An encoder's glass disc needs a mount on the end of a motor shaft that turns at up to 5000 rpm. Its line track, at 14.5 mm radius, has to run true within a few microns.

Take z = 0 at the rear face of a 15 mm shim, which lies against the inner ring of the motor's rear bearing. The shaft end is 8.992 mm across, reaches z = 5.5 and has an M3 thread. An M3 × 8 socket screw, head 5.5 across, holds the part endways.

The disc is 33 outside, 12 bore and 1 thick, with its front face at z = 6.1. It is bonded on, after being nudged true under a camera. Below it, a fixed base leaves a 16.5 mm opening up to z = 3.5, and the detector stays outside 10.5 mm radius.

At final assembly a tube key, 9.5 outside, must reach in from the rear to turn the part and hold it while the screw is tightened inside the tube. Runs at about 80 °C. We build 20,000 a year.

Bore and disc seat have to run true to each other, so both are turned in one holding from 6061-T6 bar. The 9 mm bore leaves 0.008 mm of play on the shaft end. Even an H6 bore may come out 0.009 over size, which would double that, so hubs are graded by bore and matched to their shaft ends. The play then shifts the track by 0.004 at most.

A 14 mm nose stands on the shim and passes through the base. Above it, a flange 19 mm across and 1.3 thick gives the disc a flat to be glued to, and stays 1 mm inside the detector's radius. The boss through the disc is 11.7 mm, deliberately loose in the 12 mm bore. It doesn't locate the disc; it leaves room to nudge it.

The bore stops 0.6 mm past the shaft end, so the screw pulls the hub onto the shim. The floor under the screw head is 2.5 thick. Two milled notches, 2 wide and 1.3 deep, take the key's dogs. They begin 3 mm from the axis, just outside the screw head, and end above the glass.

The part in OpenSCAD (millimetres):

```openscad
// Disc hub.

$fn = 96;

M3_CLEAR = 3.4;
FRAME_END = 62;
REAR_BEARING = [10, 26, 8, 15.1];
REAR_BEARING_DEPTH = 60;
REAR_BEARING_END = REAR_BEARING_DEPTH + REAR_BEARING[2];
BRACKET_T = 5.5;
BRACKET_END = FRAME_END + BRACKET_T;
STUB_D = 9;
SHAFT_END = 74;
FLOOR_Z = 2.5;
FLOOR_T = 2;
BASE_TOP = BRACKET_END + FLOOR_Z + FLOOR_T;
SENSOR_T = 1;
CHIP_T = 0.9;
MASK_T = 0.5;
DISC_GAP = 0.2;  // light within 2 degrees blurs a line by a fifth of its pitch; the bearing's end play takes 0.1 at most
DISC_BORE = 12;
DISC_DEPTH = BASE_TOP + SENSOR_T + CHIP_T + MASK_T + DISC_GAP;
SHIM_T = 0.5;
HUB_DEPTH = REAR_BEARING_END + SHIM_T;
HUB_NOSE_D = 14;
HUB_D = 19;
HUB_FLANGE_T = 1.3;
HUB_BOSS_L = 2.5;
CENTRING_ROOM = 0.3;  // the boss doesn't locate the disc: its track is centred on the hub's bore before the glue is cured
HUB_NOTCH_W = 2;  // for the two dogs of the setting key
HUB_NOTCH_DEEP = 1.3;
HUB_NOTCH_AT = 4;
HUB_L = DISC_DEPTH + HUB_BOSS_L - HUB_DEPTH;
HUB_BORE_L = SHAFT_END + 0.6 - HUB_DEPTH;

nose = HUB_NOSE_D / 2;
boss = (DISC_BORE - CENTRING_ROOM) / 2;
seat = HUB_L - HUB_BOSS_L;
eps = 0.01;

// Half a section through the axis, from (r, z) corners.
module section() {
    polygon([
        [STUB_D / 2 + 0.3, 0],
        [nose - 0.3, 0],
        [nose, 0.3],
        [nose, seat - HUB_FLANGE_T],
        [HUB_D / 2, seat - HUB_FLANGE_T],
        [HUB_D / 2, seat],
        [boss, seat],
        [boss, HUB_L - 0.3],
        [boss - 0.3, HUB_L],
        [M3_CLEAR / 2, HUB_L],
        [M3_CLEAR / 2, HUB_BORE_L],
        [STUB_D / 2, HUB_BORE_L],
        [STUB_D / 2, 0.3]
    ]);
}

module notch() {
    translate([0, 0, HUB_L - HUB_NOTCH_DEEP])
        linear_extrude(HUB_NOTCH_DEEP + eps)
            hull()
                for (x = [HUB_NOTCH_AT, HUB_NOTCH_AT + boss])
                    translate([x, 0])
                        circle(d = HUB_NOTCH_W);
}

module hub() {
    difference() {
        rotate_extrude() section();
        for (a = [0, 180])
            rotate([0, 0, a]) notch();
    }
}

hub();
```
